This wheel takes the motor's torque in a two-stage spur gearbox for a cleaning robot's drive.

It runs with a motor pinion of 17 teeth, module 1, 20° pressure angle, 10 mm wide, at a centre distance of 51 mm. The first stage must reduce 5:1. The wheel sits on a 14 mm ground shaft, on a seat 10 mm long between a shoulder and a ball bearing whose outer ring must stay free. A hub on the next shaft leaves a radius of 44.7 mm from the axis.

Torque on this shaft is 4 N m continuous and 9 N m at peak, in both directions, with the motor at 3,000 rpm. The box is filled with grease for life, which we want to be 5,000 h. 2,000 pieces a year.

Centre distance and ratio give 85 teeth of module 1, 87 mm over the tips, which clears the neighbouring hub by 1.2 mm.

At 9 N m the teeth carry 9/0.0425 = 212 N. With a face 8 mm wide that is 212/(8 × 0.44) = 60 MPa in bending, so wear decides the material. I hob the wheel from 42CrMo4 and oil-quench it to 50 HRC. The 8 mm face stays inside the pinion's 10 mm, and with the wheel against the shoulder it keeps 2 mm off the bearing.

A key would weaken so thin a shaft. The bore is ground to 13.95 mm after hardening and pressed on. At friction 0.12 the fit holds about 90 N m, ten times the peak. Chamfers of 0.5 mm at both ends lead it onto the shaft.

The model, in FreeCAD:

```python
"""Lay gear."""

import math
import FreeCAD as App
import Part
from FreeCAD import Vector

Z = Vector(0, 0, 1)


def cone(d0, d1, start, way, length):
    return Part.makeCone(d0 / 2, d1 / 2, length, start, way)


def polar(r, angle):
    return Vector(r * math.cos(math.radians(angle)), r * math.sin(math.radians(angle)), 0)


PINION_TEETH, GEAR_TEETH, FAST_MODULE, SLOW_MODULE, BACKLASH = 17, 85, 1, 1.25, 0.1  # two stages of 5 : 1
LEAD_IN = 0.5
LAY_STEPS = [(10, -9, -1), (14, -1, 9), (SLOW_MODULE * (PINION_TEETH + 2), 9, 23), (13, 23, 24), (10, 24, 32)]
FAST_GEAR_Z = (1, 9)
PRESS = 0.05


def spur(module, teeth):
    """Involute teeth, 20 degrees; one is centred on +x."""
    pitch = module * teeth / 2
    base, tip, root = pitch * math.cos(math.radians(20)), pitch + module, pitch - 1.25 * module

    def involute(r):
        a = math.acos(min(base / r, 1))
        return math.tan(a) - a

    def half(r):
        return math.degrees((math.pi * module - 2 * BACKLASH) / (4 * pitch) + involute(pitch) - involute(r))

    start, edges = max(base, root), []
    radii = (start, (start + tip) / 2, tip)
    step = 360 / teeth
    for k in range(teeth):
        mid = 360 * k / teeth
        up, down = ([polar(r, mid + s * half(r)) for r in radii] for s in (-1, 1))
        floor = [down[0], polar(root, mid + half(start)), polar(root, mid + step - half(start)), polar(start, mid + step - half(start))]
        edges += [Part.Arc(*up).toShape(), Part.makeLine(up[2], down[2]), Part.Arc(*down[::-1]).toShape()]
        edges += [Part.makeLine(a, b) for a, b in zip(floor, floor[1:]) if (b - a).Length > 1e-6]
    return Part.Face(Part.Wire(edges))


def countersinks(bore, z0, z1):
    return [cone(bore + 2 * LEAD_IN, bore - 2 * LEAD_IN, Vector(0, 0, z), way, 2 * LEAD_IN) for z, way in ((z0, Z), (z1, -Z))]


bore = LAY_STEPS[1][0] - PRESS
z0, z1 = FAST_GEAR_Z
gear = spur(FAST_MODULE, GEAR_TEETH).translated(Z * z0).extrude(Z * (z1 - z0))
gear = gear.cut(Part.makeCylinder(bore / 2, z1 - z0 + 2, Vector(0, 0, z0 - 1)))
for countersink in countersinks(bore, z0, z1):
    gear = gear.cut(countersink)

result = gear
Part.show(result)
```
